- The pad through which a docked robot charges: 10 A at 54 V.
- All distances are along its axis from the front face of the bracket that carries it.
- It sits in a plastic holder: a recess 34.2 wide, its floor 64 in front, its rim 74 in front, and an 11 mm bore from there to the back.
- The bracket is 4 thick. Behind it lies an insulating washer 4 thick with a 10.5 hole.
- The charging lead ends in a ring lug 1 thick with a 10.5 hole.
- A sprung contact lands on the front with 50 N at each docking. It must touch metal before plastic.
- Wet and dusty; the lead must stay tight for years.
- 120 wanted each year.

Plastic creeps under load, so a lug clamped through the holder would slowly come loose and heat up. I therefore give the stud room for two nuts. The first clamps holder and bracket. The second draws the lug against the first, metal to metal.

Behind the bracket the stack is 4 + 2 + 8.4 + 1 + 2 + 8.4 = 25.8 mm, and the M10 thread runs 29 mm.

Someone must hold the stud while the nuts turn. Its last 8 mm is reduced to 8 mm diameter with two flats 6 apart, for a spanner.

The head is 34 across and 12 high, so it stands 2 mm out of the recess. A 1.5 mm chamfer eases the contact on.

It is turned from free-cutting brass bar, the flats are milled, and nickel plating keeps the contact face from tarnishing.

CAD program (OpenSCAD, mm):

```openscad
// Electrode.

$fn = 96;

LEAD_IN = 0.5;  // chamfer on bores, spigots and shaft ends
BRACKET_SHEET = 4;
HOLDER_LENGTH = 74;
ELECTRODE_D = 34;
ELECTRODE_H = 10;
ELECTRODE_STUD = 10;
STUD_TIP = [8, 6, 8];  // diameter, width across the flats, length

ELECTRODE_TAIL = [-BRACKET_SHEET - 29, 4];  // the threaded length of the stud
ELECTRODE_END = ELECTRODE_TAIL[0] - STUD_TIP[2];

eps = 0.01;

// A spanner on the flats holds it while its two nuts are drawn against the lug between them, so that no plastic lies in the contact.
module electrode() {
    nest = HOLDER_LENGTH - ELECTRODE_H;
    top = HOLDER_LENGTH + 2;
    edge = 1.5;
    tail = ELECTRODE_TAIL[0];
    tip = STUD_TIP[0];
    flats = STUD_TIP[1];

    difference() {
        rotate_extrude()
            polygon([
                [0, ELECTRODE_END],
                [tip / 2 - LEAD_IN, ELECTRODE_END],
                [tip / 2, ELECTRODE_END + LEAD_IN],
                [tip / 2, tail],
                [ELECTRODE_STUD / 2, tail + 1],
                [ELECTRODE_STUD / 2, nest],
                [ELECTRODE_D / 2 - LEAD_IN, nest],
                [ELECTRODE_D / 2, nest + LEAD_IN],
                [ELECTRODE_D / 2, top - edge],
                [ELECTRODE_D / 2 - edge, top],
                [0, top]
            ]);
        for (side = [0, 180])
            rotate([0, 0, side])
                translate([flats / 2, -tip, ELECTRODE_END - eps])
                    cube([tip - flats / 2, 2 * tip, tail - ELECTRODE_END + eps]);
    }
}

electrode();
```
